A small motor turns a robot's curved bay door through 120 degrees. The toothed piece under the door's ring is wanted. Radii in mm from the door's axis, angles from the piece's middle.

- Pinion: brass, 24 teeth, module 1, 20 degrees, centre at radius 192; it covers 7 mm of an 8 mm tooth width.
- Tooth force up to 67 N, where a clutch slips.
- Ring above: flat, from radius 158 to 195.5, 4 thick. At radius 168 it has M3 threads at ±20 and ±60 degrees, and slots at ±14 and ±54, 5.6 long round the arc and 4.05 wide.
- A 6 x 6 magnet at radius 168, in the middle, trips switches below.
- The ends meet 12 mm rubber stops at radius 168.
- Quiet, no grease. 2,000 a year.

The pinion's pitch radius is 12, so mine is 180, as for a 360-tooth gear. The door needs 120 teeth; I mould 132, over 132 degrees, which leaves six spare at each end.

Acetal runs quietly on a metal pinion, and a mould gives the teeth without cutting. The tooth root sees about 67 / (7 x 1 x 0.47) = 20 MPa, well under what acetal bears.

A long moulded arc shrinks, and not always equally. Four 4 mm pegs sit closely in the slots' width, which holds the teeth to their radius, while the slots' length lets the arc shrink. The screw holes are 4 mm for M3, for the same reason.

The section is a channel, open below, with a 3 mm top, so that it cools evenly. A boss in it holds the magnet, which goes in from above and is shut in by the ring. The flat ends meet the rubber stops.

The model, in CadQuery:

```python
"""Gear sector."""

import math
import cadquery as cq

WALL = 3
COVE = 1  # radius in the inside corners of mouldings
LEAD_IN = 0.5
MODULE = 1
SECTOR_TEETH = 360
PRESSURE_ANGLE = 20
BACKLASH = 0.3
GEAR_W = 8
SECTOR_HALF, SECTOR_IN, SECTOR_MID, SECTOR_SCREW_ANGLES = 66, 158, 168, (-60, -20, 20, 60)
SECTOR_PEG = (4, 3)
SECTOR_PEG_ANGLES = (-54, -14, 14, 54)
MAGNET = 6


def polar(radius, angle):
    return radius * math.cos(math.radians(angle)), radius * math.sin(math.radians(angle))


def slope(length, angle):
    return length * math.tan(math.radians(angle))


def drafted_peg(d, low, high, draft):
    """A round peg in the middle of the sector, of diameter d at low, that widens toward high."""
    return cq.Workplane(
        obj=cq.Solid.makeCone(d / 2, d / 2 + slope(high - low, draft), high - low, cq.Vector(SECTOR_MID, 0, low))
    )


def toothed(outline, count, middles):
    """Involute teeth at the given angles, each from the middle of one gap to the next."""
    pitch, pressure = MODULE * count / 2, math.radians(PRESSURE_ANGLE)
    base, root, tip = pitch * math.cos(pressure), pitch - 1.25 * MODULE, pitch + MODULE

    def half(r):
        lean = math.acos(base / r)
        return math.degrees((math.pi * MODULE - BACKLASH) / 4 / pitch + math.tan(pressure) - pressure - math.tan(lean) + lean)

    for a in middles:
        outline = (
            outline.lineTo(*polar(root, a - half(root)))
            .threePointArc(polar(pitch, a - half(pitch)), polar(tip, a - half(tip)))
            .lineTo(*polar(tip, a + half(tip)))
            .threePointArc(polar(pitch, a + half(pitch)), polar(root, a + half(root)))
            .lineTo(*polar(root, a + 180 / count))
        )
    return outline


step, root, web = 360 / SECTOR_TEETH, MODULE * (SECTOR_TEETH / 2 - 1.25), GEAR_W - WALL

# toothed ring with its pegs
outline = toothed(
    cq.Workplane("XY").moveTo(*polar(root, -SECTOR_HALF)),
    SECTOR_TEETH,
    [(k + 0.5) * step - SECTOR_HALF for k in range(round(2 * SECTOR_HALF / step))],
)
outside = (
    outline.lineTo(*polar(SECTOR_IN, SECTOR_HALF))
    .threePointArc((SECTOR_IN, 0), polar(SECTOR_IN, -SECTOR_HALF))
    .close()
    .extrude(GEAR_W)
)
pegs = (
    cq.Workplane("XY", origin=(0, 0, GEAR_W))
    .pushPoints([polar(SECTOR_MID, a) for a in SECTOR_PEG_ANGLES])
    .circle(SECTOR_PEG[0] / 2)
    .extrude(SECTOR_PEG[1])
)
outside = outside.union(pegs).faces(">Z").edges().chamfer(LEAD_IN)
outside = outside.cut(drafted_peg(MAGNET + 0.2, GEAR_W - MAGNET - 0.1, GEAR_W, 0.5))  # the ring shuts the magnet in

# room under the web, around the magnet's socket
section = (
    cq.Sketch()
    .polygon([
        (SECTOR_IN + 2.3, -1),
        (root - 2.8, -1),
        (root - 3, web),
        (SECTOR_IN + 2.5, web),
        (SECTOR_IN + 2.3, -1),
    ])
    .vertices(">Y")
    .fillet(COVE)
)
room = (
    cq.Workplane("XZ")
    .placeSketch(section)
    .revolve(2 * (SECTOR_HALF - 1), (0, 0, 0), (0, 1, 0))
    .rotate((0, 0, 0), (0, 0, 1), -(SECTOR_HALF - 1))
    .cut(drafted_peg(MAGNET + 4, 0.3, GEAR_W, 1))
)
screws = (
    cq.Workplane("XY")
    .pushPoints([polar(SECTOR_MID, a) for a in SECTOR_SCREW_ANGLES])
    .circle(4 / 2)
    .extrude(GEAR_W)  # with play for its shrinkage
)

result = outside.cut(room).cut(screws)
```
